This is the body of the dry housing in a pool-floor robot, watertight at 4 m. x runs forward from the wheel axis, y sideways from the middle, z up from the floor.

- Ends: flat covers with your outline close it at y ±84, on a 2 mm sealing cord.
- Inside: two gearmotors need x −25 to 25 and z 65 to 196; their 68 mm bearing housings sit at x 0, z 87.5. A board 167.4 x 84 x 1.6 slides in, centred at z 130, its back at x −50.
- Sockets on the middle plane: M20 in the top at x −36; M16 in the front at z 156 and 184.
- Top, at z 214: a cable grip on two M5 screws at x −5, y ±7. It pulls at their centre with 250 N, at 45 degrees.

Stay within x −70 to 43 and above z 40. Chlorinated water; 300 a year.

Everything except the sockets and the grip is the same from end to end, so the case is an extruded profile, sawn to 168 mm, milled and anodised. The profile brings the board's two guides, the screw ports and the grip's rib with it.

The outline is 102 x 169 mm with 5 mm walls. At 4 m a wall spanning 159 mm sees 0.04 x 159² / 8 x 6 / 5² = 30 MPa, well within 6063-T6.

The corners are 6.5 mm in radius outside and 25 mm inside. That leaves solid metal for an M5 port in each corner, and lets the covers' seal pass inside the screws, so no screw needs its own seal.

The grip's screws must not open a leak. A rib 10 mm wide makes the top 15 mm deep there, and the blind holes stop at 12 mm. The pull gives 177 N of lift, 88 N a screw.

The part in CadQuery (millimetres):

```python
"""Case."""

import math
import cadquery as cq

SIDES = (1, -1)  # left, right
INLET_AT = (-74, 0, 283)
INLET_LEAN = 45
CASE_X = (-62, 40)
CASE_Z = (45, 214)
CASE_Y = 84
CASE_WALL = 5
CASE_R = 25
PORTS = [(x, z) for x in (CASE_X[0] + 6.5, CASE_X[1] - 6.5) for z in (CASE_Z[0] + 6.5, CASE_Z[1] - 6.5)]
BOARD_X = -50
BOARD_Z = 130
BOARD_W = 84
BOARD_T = 1.6
MAIN_SOCKET_X = -36
PUMP_SOCKET_Z = 156
SENSOR_SOCKET_Z = 184
ANCHOR_SCREW_Y = 7
ANCHOR_RIB = 10, 15  # width and depth of the rib that its screws end in, under the case's top


def side_view(y):
    """The sketch plane (x, z) at that y; a positive extrusion goes toward -y."""
    return cq.Workplane("XZ", origin=(0, y, 0))


CASE_MIDDLE, CASE_SIZE = (sum(CASE_X) / 2, sum(CASE_Z) / 2), (CASE_X[1] - CASE_X[0], CASE_Z[1] - CASE_Z[0])
CASE_SOCKETS = {  # thread and place
    "Main": (20, cq.Workplane("XY", origin=(MAIN_SOCKET_X, 0, CASE_Z[1]))),
    "Pump": (16, cq.Workplane("YZ", origin=(CASE_X[1], 0, PUMP_SOCKET_Z))),
    "Sensor": (16, cq.Workplane("YZ", origin=(CASE_X[1], 0, SENSOR_SOCKET_Z))),
}
SOCKET_TAIL = 12
PORT_DEEP = 14
BLIND_DEEP = 12
ANCHOR_X = INLET_AT[0] + (INLET_AT[2] - CASE_Z[1]) * math.tan(math.radians(INLET_LEAN))  # in line with the cable
ANCHOR_SCREWS = [(ANCHOR_X, s * ANCHOR_SCREW_Y) for s in SIDES]


def bar(middle, width, height):
    """A rectangle (x, z), extruded over the case's whole length."""
    return side_view(CASE_Y).center(*middle).rect(width, height).extrude(2 * CASE_Y)


def case_outline(inset, radius):
    return bar(CASE_MIDDLE, CASE_SIZE[0] - 2 * inset, CASE_SIZE[1] - 2 * inset).edges("|Y").fillet(radius)


def case_extrusion():
    """The extrusion (x, z), with screw ports in its corners, two guides for the board and a rib for the cable's anchor."""
    back = CASE_X[0] + CASE_WALL
    rib_w, rib_h = ANCHOR_RIB
    body = (
        case_outline(0, 6.5)
        .cut(case_outline(CASE_WALL, CASE_R))
        .union(bar((ANCHOR_X, CASE_Z[1] - rib_h / 2), rib_w, rib_h))
    )
    rib_edges = cq.selectors.BoxSelector(
        (ANCHOR_X - rib_w / 2 - 1, -1, CASE_Z[1] - rib_h - 1),
        (ANCHOR_X + rib_w / 2 + 1, 1, CASE_Z[1] - CASE_WALL + 1),
    )
    body = body.edges("|Y").edges(rib_edges).fillet(2)

    guide = BOARD_X + BOARD_T + 2.5 - back + 1
    for s in SIDES:
        body = body.union(bar((back - 1 + guide / 2, BOARD_Z + s * (BOARD_W / 2 + 0.7)), guide, 5))
    body = body.cut(bar((BOARD_X + BOARD_T / 2, BOARD_Z), BOARD_T + 0.3, BOARD_W + 0.4))
    return body.cut(side_view(CASE_Y).pushPoints(PORTS).circle(4.2 / 2).extrude(2 * CASE_Y))


case = case_extrusion()
for s in SIDES:
    case = case.cut(side_view(s * CASE_Y).pushPoints(PORTS).circle(2.5).extrude(s * PORT_DEEP))
for d, place in CASE_SOCKETS.values():
    case = case.cut(place.circle(d / 2).extrude(-SOCKET_TAIL))
case = case.cut(
    cq.Workplane("XY", origin=(0, 0, CASE_Z[1])).pushPoints(ANCHOR_SCREWS).circle(2.5).extrude(-BLIND_DEEP)
)

result = case
```
